A gear room in the side of a robot's wrist needs its cover.

The room's face is flat and oval, 248 × 148 mm. Put zero on the first shaft, with x along the oval: it runs from −86 to 162. The second shaft is at x = 112. The opening is a 70 mm wide slot round both shafts, with a Ø88 circle round the first. Eight M6 threads lie at (−58, ±34), (0, ±60), (70, ±55) and (124, ±44).

Both shafts end 8 mm above the face, and the gear hubs round them, Ø28, end 5 mm above it. Between them an idler's hub ends 0.3 mm below the face, and the cover must keep it from rising. No shaft is carried by the cover.

Inside is splashing oil; outside are spatter and dust, at IP65. The cover rides on the end of the arm, so every gram counts. We build 1,500 robots a year, one cover each.

Weight and shape lead to an aluminium sand casting in A356. The oval outline comes from the mould with draft on its edge, and only the joint face, pockets, groove, screw seats and holes are machined.

The body is 16 mm thick. Two Ø36 pockets, 10 mm deep, take the hubs and clear the shaft ends by 2 mm, with 6 mm of metal left above them. Between the pockets the face stays flat, and this flat stops the idler.

A groove 3 mm wide and 1.55 deep holds a 2 mm O-ring. It follows the opening, slot and circle together, and stays inside all eight screws, so no oil reaches their threads. The corners where slot and circle meet are rounded by 12 mm, so that the ring lies in them without kinking.

The screw heads sit in seats 6 mm deep, flush with the outside, on 10 mm of metal. The seats run out through the edge, so dirt and water do not stay in them.

CAD program (build123d, mm):

```python
"""Oval cover. The first shaft lies on the y axis, the joint face at y = -106, and the outside looks toward -Y. The brief's second coordinate is z."""

import math
from typing import NamedTuple
from build123d import *

class Seat(NamedTuple):
    """A round recess, bore or face, milled from `side` between two levels. `free` is the diameter that is already open."""

    name: str
    side: str
    centre: tuple
    d: float
    top: float
    floor: float
    free: float = 0
    lead: float = 0  # lead-in chamfer of a fit
    solid: bool = False  # cut from the solid, not from a cast recess


class Track(NamedTuple):
    """A milled land or slot, `d` wide along a line of points."""

    name: str
    side: str
    points: list
    d: float
    top: float
    floor: float


class Sector(NamedTuple):
    """A part of a round rim, milled to `d` between two angles."""

    name: str
    side: str
    centre: tuple
    d: float
    angles: tuple
    top: float
    floor: float


class Undercut(NamedTuple):
    """A closed groove in a bore, which is `mouth` across."""

    name: str
    side: str
    centre: tuple
    d: float
    top: float
    floor: float
    mouth: float


class Holes(NamedTuple):
    """Like holes from `side`: drilled, tapped or reamed."""

    name: str
    side: str
    points: list
    d: float
    top: float
    depth: float
    kind: str = "drill"  # or tap, ream, flat
    through: bool = False
    pitch: float = 0


def outward(side):
    return 1 if side[0] == "+" else -1


def polar(r, angle, centre=(0, 0)):
    return (centre[0] + r * math.cos(math.radians(angle)), centre[1] + r * math.sin(math.radians(angle)))


def both_sides(points):
    """The points, and their mirror images in the first axis, as one outline."""
    return [*points, *[(u, -v) for u, v in reversed(points)]]


O = (0, 0)
END_MILL = 20
THIN_GROOVE = (3, 1.55)
PITCH = {3: 0.5, 4: 0.7, 5: 0.8, 6: 1, 8: 1.25, 10: 1.5, 12: 1.75, 16: 2, 20: 2.5, 24: 3, 75: 2}
TAP_DRILL = {3: 2.5, 4: 3.3, 5: 4.2, 6: 5, 8: 6.8, 10: 8.5, 12: 10.2, 16: 14, 20: 17.5, 24: 21}
CLEAR = {3: 3.4, 4: 4.5, 5: 5.5, 6: 6.6, 8: 9, 10: 11, 12: 13.5, 16: 17.5, 20: 22, 24: 25}
OVAL_FACE = -106
OVAL_COVER_T = 16
OVAL = [(162, 0), (150, 39), (100, 63), (20, 74), (-48, 63), (-86, 0), (-48, -63), (20, -74), (100, -63), (150, -39)]
OVAL_SCREWS = both_sides([(-58, 34), (0, 60), (70, 55), (124, 44)])
OVAL_SCALLOPS = both_sides([(-80, 49), (-1, 82), (72, 76), (133, 62)])  # the seats of their heads run out to here
SIDE_GEAR = (2, 28)  # module, teeth
SIDE_PITCH, SIDE_ROOM = SIDE_GEAR[0] * SIDE_GEAR[1], 70
CROSS_SHAFTS = [O, (2 * SIDE_PITCH, 0)]
LOBE_WAY = 88
SIDE_HUB = 111
OVAL_COVER_CUTS = [
    *[Seat("room for a gear's hub", "+Y", p, 36, OVAL_FACE, -SIDE_HUB - 5, solid=True) for p in CROSS_SHAFTS],
    *[Track("seat of a screw head", "-Y", ends, 12, OVAL_FACE - OVAL_COVER_T, OVAL_FACE - OVAL_COVER_T + 6) for ends in zip(OVAL_SCALLOPS, OVAL_SCREWS)],
    Holes("screws", "-Y", OVAL_SCREWS, CLEAR[6], OVAL_FACE - OVAL_COVER_T, OVAL_COVER_T, through=True),
]
ACROSS = {"X": Plane.YZ, "Y": Plane.XZ, "Z": Plane.XY}
ALONG = {"X": Vector(1, 0, 0), "Y": Vector(0, 1, 0), "Z": Vector(0, 0, 1)}
CUT = Mode.SUBTRACT


def spot(axis, centre, level):
    return ACROSS[axis].from_local_coords(centre) + ALONG[axis] * level


def level_plane(axis, level):
    return Plane(ALONG[axis] * level, ACROSS[axis].x_dir, ACROSS[axis].z_dir)


def outline(points, radius=0):
    with BuildSketch() as sketch:
        clockwise = sum(a[0] * b[1] - a[1] * b[0] for a, b in zip(points, [*points[1:], points[0]])) < 0
        Polygon(*(points[::-1] if clockwise else points), align=None)
        if radius:
            fillet(sketch.vertices(), radius)
    return sketch.sketch


def smooth(points):
    with BuildSketch() as sketch:
        with BuildLine():
            Spline(*points, periodic=True)
        make_face()
    return sketch.sketch


def discs(points, d):
    with BuildSketch() as sketch:
        with Locations(*points):
            Circle(d / 2)
    return sketch.sketch


def band(points, width):
    with BuildSketch() as sketch:
        for a, b in zip(points, points[1:]):
            with Locations(((a[0] + b[0]) / 2, (a[1] + b[1]) / 2)):
                SlotCenterToCenter(math.dist(a, b), width, rotation=math.degrees(math.atan2(b[1] - a[1], b[0] - a[0])))
    return sketch.sketch


def bent_band(centre, radius, angles, width):
    with BuildSketch() as sketch:
        with BuildLine(mode=Mode.PRIVATE) as middle:
            CenterArc(centre, radius, angles[0], angles[1] - angles[0])
        SlotArc(middle.wire(), width)
    return sketch.sketch


def pad(axis, sketch, a, b, mode=Mode.ADD):
    """Extrudes a sketch from level a to level b."""
    return extrude(level_plane(axis, min(a, b)) * sketch, abs(b - a), ALONG[axis], mode=mode)


def grown(sketch, amount):
    with BuildSketch() as result:
        add(sketch)
        offset(amount=amount)
    return result.sketch


def cord_groove(side, path, face):
    """The groove of a thin O-ring that follows the outline of a sketch."""
    width, depth = THIN_GROOVE
    pad(side[1], grown(path, width / 2) - grown(path, -width / 2), face, face - outward(side) * depth, CUT)


def tapered(axis, sketches, mode=Mode.ADD):
    """Straight flanks between sketches at the given levels."""
    return loft([level_plane(axis, level) * sketch for level, sketch in sketches.items()], ruled=True, mode=mode)


def spun(axis, points, blend=0, mode=Mode.ADD):
    """Revolves (radius, level) points; `blend` rounds all corners but the first two and the last."""
    with BuildSketch() as sketch:
        add(outline(points))
        if blend:
            fillet([v for v in sketch.vertices() if any(math.dist((v.X, v.Y), p) < 1e-6 for p in points[2:-1])], blend)
    radial = ACROSS[axis].from_local_coords(polar(1, -100))
    return revolve(Plane(O, radial, radial.cross(ALONG[axis])) * sketch.sketch, Axis(O, ALONG[axis]), mode=mode)


def pilot_drill(holes):
    """Diameter and depth of the drilled hole that comes first."""
    if holes.kind == "tap":
        pitch = holes.pitch or PITCH[holes.d]
        return (holes.d - holes.pitch if holes.pitch else TAP_DRILL[holes.d]), holes.depth + (4 if holes.through else 3) * pitch
    if holes.kind == "ream":
        return holes.d - (0.3 if holes.d > 5 else 0.1), holes.depth + 2
    return holes.d, holes.depth + holes.through


def full_depth(holes):
    """How deep the hole has its full diameter."""
    return holes.depth + holes.through * (2 * (holes.pitch or PITCH[holes.d]) if holes.kind == "tap" else 1)


def machine(cuts, place=Location()):
    """Takes seats, lands and holes out of the piece that is being built."""
    seats, holes = [], []
    for cut in cuts:
        axis, out = cut.side[1], outward(cut.side)
        if isinstance(cut, Track):
            seats.append(pad(axis, band(cut.points, cut.d), cut.top + out * 0.5, cut.floor, Mode.PRIVATE))
        elif isinstance(cut, Sector):
            seats.append(pad(axis, bent_band(cut.centre, (cut.d + END_MILL) / 2, cut.angles, END_MILL), cut.top + out * 0.5, cut.floor, Mode.PRIVATE))
        elif isinstance(cut, Undercut):
            seats.append(pad(axis, discs([cut.centre], cut.d), cut.top, cut.floor, Mode.PRIVATE))
        elif isinstance(cut, Seat):
            r, depth = cut.d / 2, abs(cut.top - cut.floor)
            mouth = [(r + cut.lead + 0.5, 0.5), (r, -cut.lead)] if cut.lead else [(r, 0.5)]
            seat = spun(axis, [(r, out * z) for r, z in [(0, 0.5), *mouth, (r, -depth), (0, -depth)]], mode=Mode.PRIVATE)
            seats.append(Pos(spot(axis, cut.centre, cut.top)) * seat)
        else:
            drill, depth = pilot_drill(cut)
            point = 0 if cut.kind == "flat" else drill / 2 / math.tan(math.radians(59))
            shape = [(0, 0.5), (cut.d / 2, 0.5), (cut.d / 2, -full_depth(cut)), (drill / 2, -full_depth(cut)), (drill / 2, -depth), (0, -depth - point)]
            hole = spun(axis, [(r, out * z) for r, z in dict.fromkeys(shape)], mode=Mode.PRIVATE)
            holes += [Pos(spot(axis, p, cut.top)) * hole for p in cut.points]
    for tools in (seats, holes):
        if tools:
            add([place * tool for tool in tools], mode=CUT)


def oval_cover_shape(stock):
    """The cover's body, with `stock` on its sealing face."""
    shrunk = [(35 + (x - 35) * 0.975, z * 0.96) for x, z in OVAL]
    tapered("Y", {OVAL_FACE: smooth(OVAL), OVAL_FACE - OVAL_COVER_T: smooth(shrunk)})
    if stock:
        tapered("Y", {OVAL_FACE: smooth(OVAL), OVAL_FACE + stock: smooth(shrunk)})


def cover_cord_path():
    """Round the opening, slot and circle together, inside the screws."""
    with BuildSketch() as path:
        add(band(CROSS_SHAFTS, SIDE_ROOM + 6))
        Circle(LOBE_WAY / 2 + 3)
        fillet([v for v in path.vertices() if 0 < v.X < LOBE_WAY / 2 and abs(v.Y) > SIDE_ROOM / 2], 12)
    return path.sketch


with BuildPart() as cover:
    oval_cover_shape(0)
    machine(OVAL_COVER_CUTS)
    cord_groove("+Y", cover_cord_path(), OVAL_FACE)

result = cover.part
```
